This is the front end of a servo motor, 20,000 a year: it bolts to a machine with a 130 h7 pilot 4 mm high and four M10 screws on a 165 mm circle at 45°, and carries the front bearing, shaft seal and brake. Back from the mounting face, the 52 x 15 bearing sits from 4 to 19 mm and must be held both ways; the 78 x 7 seal lies ahead of it, where the machine leaves 15 mm free; the brake body, 120 outside and 64 inside, rests at 10 mm on three M4 screws on a 104 circle from 30°; and a housing with a 130 bore butts at 10 mm, held by four M5 socket screws on a 144 circle from 60° whose heads must clear the machine. Loads are 933 N across the bearing and 18 N m of torque, under coolant splash.

One piece has to line up pilot, bearing, seal and housing, so it is an A380 die casting whose fits are turned from both sides.

The plate is 142 mm square and 10 thick. A boss 89 across stands 10 mm forward to hold the seal. The bearing hub is 61 outside, which leaves a 4.5 mm wall and passes inside the brake's 64 bore. A shoulder of 45 bore stops the bearing behind; a circlip groove of 55 holds it in front, with room for a 1.2 mm shim.

Behind the pilot the casting is cored to a 4 mm web. Six ribs tie the hub to six bosses; the brake rests on all six and three are tapped. Pockets in the back of the plate keep the metal even.

The M5 counterbores are 6.5 deep, so the 5 mm heads lie 1.5 below the mounting face. A spigot 5 mm long enters the housing and carries an O-ring groove against coolant.

CAD program (build123d, mm):

```python
"""Flange."""

import functools
import math
from build123d import *

STOCK = 0.8
CORE_DRAFT = 2
FLANGE_DRAFT = 1.6
SHALLOW_DRAFT = 3
EDGE_BREAK = 0.4  # on the cut edges that a hand meets
FLANGE_W, FLANGE_T, FLANGE_R, FLANGE_BEVEL = 142, 10, 12, 2
MOUNT_PCD, MOUNT_HOLE = 165, 11
PILOT_D, PILOT_H = 130, 4
BOSS_D, BOSS_H = 89, 10
SEAL_D = 78
SEAL_W = 7
LUG_PCD = 144
LUG_ANGLE = 60
LUG_HOLE = 5.5
LUG_CBORE = 10
LUG_CBORE_DEPTH = 6.5
SPIGOT_D, SPIGOT_H, SPIGOT_PLAY = 130, 5, 0.06
JOINT_GROOVE_W = 2
JOINT_GROOVE_DEPTH = 1.15
HUB_D, HUB_END, HUB_BORE = 61, 22, 45
FRONT_BEARING = (25, 52, 15, 7.9, 9)  # 6205
Z_FRONT_BEARING = 4
FRONT_SHIM = (42, 51.9, 1.2)  # DIN 988, picked to fill the play between bearing and circlip
FRONT_BORE_CLIP = (55, 2, 4.7, 2.15)  # DIN 472 52 x 2
Z_FRONT_CLIP = Z_FRONT_BEARING - FRONT_SHIM[2] - FRONT_BORE_CLIP[1]
Z_BRAKE = FLANGE_T
BRAKE_D = 120
BRAKE_PLAY = 0.1
BRAKE_PCD = 104
BRAKE_SCREWS, BRAKE_SCREW_ANGLE = 3, 30
PITCH = {2: 0.4, 3: 0.5, 4: 0.7, 5: 0.8, 6: 1}
ON_FLOOR = (Align.CENTER, Align.CENTER, Align.MIN)


def polar(r, angle):
    return r * math.cos(math.radians(angle)), r * math.sin(math.radians(angle))


def ring_of(pcd, count, first=0):
    return [polar(pcd / 2, first + k * 360 / count) for k in range(count)]


def outline(points, plane=Plane.XY):
    """A sketch through corners (x, y) or (x, y, corner radius)."""
    twice_area = sum(a[0] * b[1] - b[0] * a[1] for a, b in zip(points, points[1:] + points[:1]))
    points = points if twice_area > 0 else points[::-1]
    with BuildSketch(plane) as sketch:
        Polygon(*[p[:2] for p in points], align=None)
        for radius in {p[2] for p in points if len(p) > 2}:
            corners = [Vector(*p[:2]) for p in points if p[2:] == (radius,)]
            fillet([v for v in sketch.vertices() if any((Vector(v) - c).length < 1e-6 for c in corners)], radius)
    return sketch.sketch


def section(points):
    """The half section of a round piece, through corners (r, z) or (r, z, corner radius)."""
    return outline(points, Plane.XZ)


def level(z):
    return Plane.XY.offset(z)


def faces_on(part, plane):
    """The faces of a part that lie in a plane, the largest first."""
    return part.faces().filter_by(plane).filter_by(lambda face: abs(plane.to_local_coords(face.center()).Z) < 1e-4).sort_by(SortBy.AREA, reverse=True)


def outermost(face, count):
    """The edges of the openings in a face that lie furthest from the axis."""
    return face.inner_wires().sort_by(lambda wire: wire.center(CenterOf.MASS).length)[-count:].edges()


def drill_point(d):
    return d / 2 / math.tan(math.radians(59))


def tapped(d, depth):
    """The room of a blind tapped hole under z = 0, drilled three pitches deeper than its thread."""
    core, floor = (d - PITCH[d]) / 2, -depth - 3 * PITCH[d]
    with BuildPart() as hole:
        revolve(section([(0, 0), (d / 2, 0), (d / 2, -depth), (core, -depth), (core, floor), (0, floor - drill_point(2 * core))]), Axis.Z)
    return hole.part


def core_pin(d, depth):
    """The room of a blind cored hole under z = 0."""
    with BuildPart() as hole:
        revolve(section([(0, 0), (d / 2, 0), (d / 2 - depth * math.tan(math.radians(CORE_DRAFT)), -depth, 0.6), (0, -depth)]), Axis.Z)
    return hole.part


LUGS = ring_of(LUG_PCD, 4, LUG_ANGLE)
MOUNTS = ring_of(MOUNT_PCD, 4, 45)
BRAKE_HOLES = ring_of(BRAKE_PCD, BRAKE_SCREWS, BRAKE_SCREW_ANGLE)
SPIGOT_R = (SPIGOT_D - SPIGOT_PLAY) / 2
JOINT_GROOVE_R = SPIGOT_R - JOINT_GROOVE_DEPTH
JOINT_LAND = (SPIGOT_H - JOINT_GROOVE_W) / 2
Z_BEARING_MOUTH = -1.5
Z_BEARING_SHOULDER = Z_FRONT_BEARING + FRONT_BEARING[2]
BRAKE_THREAD = 8.8
CORNER_RECESS = [(44.2, 68.2, 0.8), (44.2, 56.2, 1.5), (68.2, 32.2, 1), (68.2, 52.5, 0.8), (62.5, 48.8, 4), (55.6, 48.8, 6), (48.8, 55.6, 6), (48.8, 62.5, 4), (52.5, 68.2, 0.8)]
SIDE_RECESS = [(66, -4, 0.7), (68.4, -4, 0.7), (68.4, 28.4, 3), (41.2, 55.6, 1), (35.6, 55.6, 0.6), (43, 50, 20), (51.5, 41.4, 20), (61, 25.5, 20), (65.2, 11, 20)]
LUG_RECESS = [(65.8, -8, 0.7), (68.4, -8, 0.7), (68.4, -28, 1), (60, -28, 1), (64, -17, 20)]


def flange_recesses():
    with BuildSketch(level(FLANGE_T + STOCK)) as recesses:
        with PolarLocations(0, 4):
            for recess in (CORNER_RECESS, SIDE_RECESS, LUG_RECESS):
                add(outline(recess))
    return recesses.sketch


@functools.cache
def flange_casting():
    s, bearing_r, seat_r, back = STOCK, FRONT_BEARING[1] / 2, (BRAKE_D + BRAKE_PLAY) / 2, FLANGE_T + STOCK
    bosses = ring_of(BRAKE_PCD, 2 * BRAKE_SCREWS, BRAKE_SCREW_ANGLE)
    with BuildPart() as casting:
        with BuildSketch(level(back)):
            RectangleRounded(FLANGE_W, FLANGE_W, FLANGE_R)
        extrude(amount=FLANGE_BEVEL - back, taper=FLANGE_DRAFT)
        extrude(casting.faces().sort_by(Axis.Z)[0], amount=FLANGE_BEVEL + s, taper=35)
        extrude(flange_recesses(), amount=-5.4, taper=SHALLOW_DRAFT, mode=Mode.SUBTRACT)
        # pilot, seal boss and spigot
        revolve(section([(0, -BOSS_H - s), (BOSS_D / 2 + 0.3, -BOSS_H - s), (BOSS_D / 2 + 0.6, -PILOT_H - s, 1.2), (PILOT_D / 2 + 0.3, -PILOT_H - s), (PILOT_D / 2 + 0.5, -s, 0.6), (PILOT_D / 2 + 2, -s),
                         (PILOT_D / 2 + 2, 0), (SPIGOT_R + 0.6, 0), (SPIGOT_R + 0.6, back), (SPIGOT_R + 0.3, back + SPIGOT_H), (0, back + SPIGOT_H)]), Axis.Z)
        # cored from the rear, round the bearing hub, with six ribs and the bosses that carry the brake
        revolve(section([(0, 3), (HUB_D / 2 + 5, 3, 3), (SEAL_D / 2 + 1, 0, 3), (seat_r - 1, 0, 1), (seat_r - 0.3, back + SPIGOT_H + 1), (0, back + SPIGOT_H + 1)]), Axis.Z, mode=Mode.SUBTRACT)
        revolve(section([(0, -1), (HUB_D / 2 + 3, -1), (HUB_D / 2 + 3, 3), (HUB_D / 2 + 0.7, 3, 1.5), (HUB_D / 2, HUB_END, 1.5), (0, HUB_END)]), Axis.Z)
        with BuildSketch(level(-1)):
            with PolarLocations((HUB_D + BRAKE_D) / 4, len(bosses), BRAKE_SCREW_ANGLE):
                Rectangle((BRAKE_D - HUB_D) / 2 + 4, 3.6)
        extrude(amount=Z_BRAKE - 1, taper=3)
        with BuildSketch(level(-1)):
            with Locations(*bosses):
                Circle(4.8)
        extrude(amount=back + 1, taper=2)
        # cored holes
        revolve(section([(0, -BOSS_H - 1), (SEAL_D / 2 - 0.3, -BOSS_H - 1), (SEAL_D / 2 - 0.7, SEAL_W - BOSS_H - s, 1), (bearing_r - 0.2, SEAL_W - BOSS_H - s),
                         (bearing_r - 0.9, Z_BEARING_SHOULDER - s, 1), (HUB_BORE / 2 - 0.5, Z_BEARING_SHOULDER - s), (HUB_BORE / 2 - s, HUB_END), (0, HUB_END)]), Axis.Z, mode=Mode.SUBTRACT)
        with Locations(*[(x, y, back) for x, y in bosses]):
            add(core_pin(3, 10), mode=Mode.SUBTRACT)
        with Locations(*[(x, y, -s) for x, y in MOUNTS]):
            Cone(MOUNT_HOLE / 2 - 0.2, MOUNT_HOLE / 2 - 0.8, back + s, align=ON_FLOOR, mode=Mode.SUBTRACT)
        with Locations(*[(x, y, -s) for x, y in LUGS]):
            Cone(LUG_CBORE / 2 - 0.2, LUG_CBORE / 2 - 0.6, LUG_CBORE_DEPTH + 0.3, align=ON_FLOOR, mode=Mode.SUBTRACT)
    return casting.part


FLANGE_FACE = [(SEAL_D / 2, -BOSS_H), (BOSS_D / 2 - 0.6, -BOSS_H), (BOSS_D / 2, 0.6 - BOSS_H), (BOSS_D / 2, -PILOT_H, 1.2),
               (PILOT_D / 2 - 0.6, -PILOT_H), (PILOT_D / 2, 0.6 - PILOT_H), (PILOT_D / 2, 0, 0.4), (FLANGE_W * 0.7, 0)]
FLANGE_BORE = [(SEAL_D / 2 + 0.4, -BOSS_H), (SEAL_D / 2, 0.8 - BOSS_H), (SEAL_D / 2, SEAL_W - BOSS_H, 0.4), (SEAL_D / 2 - 3, SEAL_W - BOSS_H), (SEAL_D / 2 - 4.5, Z_BEARING_MOUTH),
               (FRONT_BEARING[1] / 2 + 0.6, Z_BEARING_MOUTH), (FRONT_BEARING[1] / 2, Z_BEARING_MOUTH + 0.6), (FRONT_BEARING[1] / 2, Z_BEARING_SHOULDER, 0.4),
               (HUB_BORE / 2, Z_BEARING_SHOULDER), (HUB_BORE / 2, HUB_END)]
FLANGE_SPIGOT = [(BRAKE_D / 2, FLANGE_T + SPIGOT_H), (SPIGOT_R - 0.4, FLANGE_T + SPIGOT_H), (SPIGOT_R, FLANGE_T + SPIGOT_H - 0.7), (SPIGOT_R, FLANGE_T, 0.4), (FLANGE_W * 0.7, FLANGE_T)]
FLANGE_SEAT = [((BRAKE_D + BRAKE_PLAY) / 2 + 0.5, FLANGE_T + SPIGOT_H), ((BRAKE_D + BRAKE_PLAY) / 2, FLANGE_T + SPIGOT_H - 0.5), ((BRAKE_D + BRAKE_PLAY) / 2, Z_BRAKE, 0.4), (BRAKE_PCD / 2 - 5.5, Z_BRAKE)]


def cut_away(profile, z):
    """What the lathe takes off between a profile and the level z."""
    return section([(profile[0][0], z), *profile, (profile[-1][0], z)])


def bored_out(profile, before=2):
    """What a boring bar takes out inside a profile."""
    first, last = profile[0][1], profile[-1][1]
    way = math.copysign(before, first - last)
    return section([(0, first + way), (profile[0][0], first + way), *profile, (0, last)])


def groove(r0, r1, z, width):
    return section([(r0, z), (r1, z), (r1, z + width), (r0, z + width)])


with BuildPart() as flange:
    add(flange_casting())
    for turned in (cut_away(FLANGE_FACE, -BOSS_H - 2), bored_out(FLANGE_BORE), cut_away(FLANGE_SPIGOT, HUB_END), cut_away(FLANGE_SEAT, HUB_END),
                   groove(HUB_BORE / 2, FRONT_BORE_CLIP[0] / 2, Z_FRONT_CLIP, FRONT_BORE_CLIP[3]),
                   groove(JOINT_GROOVE_R, SPIGOT_R + 1, FLANGE_T + JOINT_LAND, JOINT_GROOVE_W)):
        revolve(turned, Axis.Z, mode=Mode.SUBTRACT)
    with Locations(*MOUNTS):
        Hole(MOUNT_HOLE / 2)
    with Locations(*LUGS):
        Hole(LUG_HOLE / 2)
        Cylinder(LUG_CBORE / 2, LUG_CBORE_DEPTH, align=ON_FLOOR, mode=Mode.SUBTRACT)
    with Locations(*[(x, y, Z_BRAKE) for x, y in BRAKE_HOLES]):
        add(tapped(4, BRAKE_THREAD), mode=Mode.SUBTRACT)
    # holes and counterbores in front; rim, holes and corner pockets behind
    front, back = (faces_on(flange, level(z))[0] for z in (0, FLANGE_T))
    chamfer([*outermost(front, len(MOUNTS + LUGS)), *back.outer_wire().edges(), *outermost(back, 2 * len(MOUNTS))], EDGE_BREAK)

result = flange.part
```
